Eight lines run from a robot's base up through its turning waist. At each end of their free length they must be held against twist and sealed against dust. One piece does this in a steel tube's end, the other in an aluminium bracket 12 mm thick. Both bores are 52 mm.

The lines, measured from the bore's centre: one of 14 mm in the middle, the rest on an 18 mm radius. Those of 10 mm lie at 12°, 100°, −36° and −84°; those of 8 mm at 56°, 142° and −128°. They can be threaded in before their plugs are crimped on.

The twisted bundle turns back with about 0.5 Nm. There is grease on the lines and oil nearby. It must go in by hand and need no other parts. We use 800 a year.

Grip, seal and eight odd holes in one piece point to moulded rubber, and the grease and oil point to NBR. At 800 a year a simple two-part mould is enough. It parts under the collar.

The plug is 12 mm long, as deep as the bracket, and 52.4 mm across at its tip, so it is pressed 0.4 into the bore. It widens by another 0.4 toward the collar, which also frees it from the mould. The collar, about 57 across and 4 high, stops it at the rim.

Each hole is 0.4 under its line, so the rubber clamps all eight without ties. The thinnest rubber lies between the holes for the 10 mm lines and the outside: 3.4 mm, and 2.4 at the very end, where a 1 mm chamfer leads the plug in. The holes are closed rings, not slit, because the lines are threaded before crimping; a slit would leak and loosen the grip.

The model, in FreeCAD:

```python
"""Tube gland. The lines are drawn through it before their plugs are crimped on."""

import math
import FreeCAD as App
import Part
from FreeCAD import Vector


def polar(r, angle, centre=(0, 0)):
    return centre[0] + r * math.cos(math.radians(angle)), centre[1] + r * math.sin(math.radians(angle))


TUBE_BORE = 52
GLAND_SUNK, GLAND_PROUD, GLAND_GRIP = 12, 4, 0.4  # a rubber gland seals the tube's top; it is so much over the tube's bore, and its holes so much under their lines
LINES = {"waist power": (10, polar(18, 100)), "waist resolver": (8, polar(18, 142)), "shoulder power": (10, polar(18, 12)), "shoulder resolver": (8, polar(18, 56)),
         "arm power": (14, (0, 0)), "arm resolvers": (10, polar(18, -36)), "customer signals": (10, polar(18, -84)), "customer air": (8, polar(18, -128))}  # diameter, place in the tube


def drilled(top, floor, d, at):
    return Part.makeCylinder(d / 2, top - floor, Vector(at[0], at[1], floor))


r = (TUBE_BORE + GLAND_GRIP) / 2

plug = Part.makeCone(r, r + 0.2, GLAND_SUNK, Vector(0, 0, -GLAND_SUNK))
plug = plug.makeChamfer(1, [e for e in plug.Edges if e.CenterOfMass.z < -GLAND_SUNK + 0.01])

flange = Part.makeCone(r + 2.5, r + 2.2, GLAND_PROUD)
flange = flange.makeFillet(2, [e for e in flange.Edges if e.CenterOfMass.z > GLAND_PROUD - 0.01])

part = plug.fuse(flange).removeSplitter()
for d, at in LINES.values():
    part = part.cut(drilled(GLAND_PROUD + 1, -GLAND_SUNK - 1, d - GLAND_GRIP, at))

result = part
Part.show(result)
```
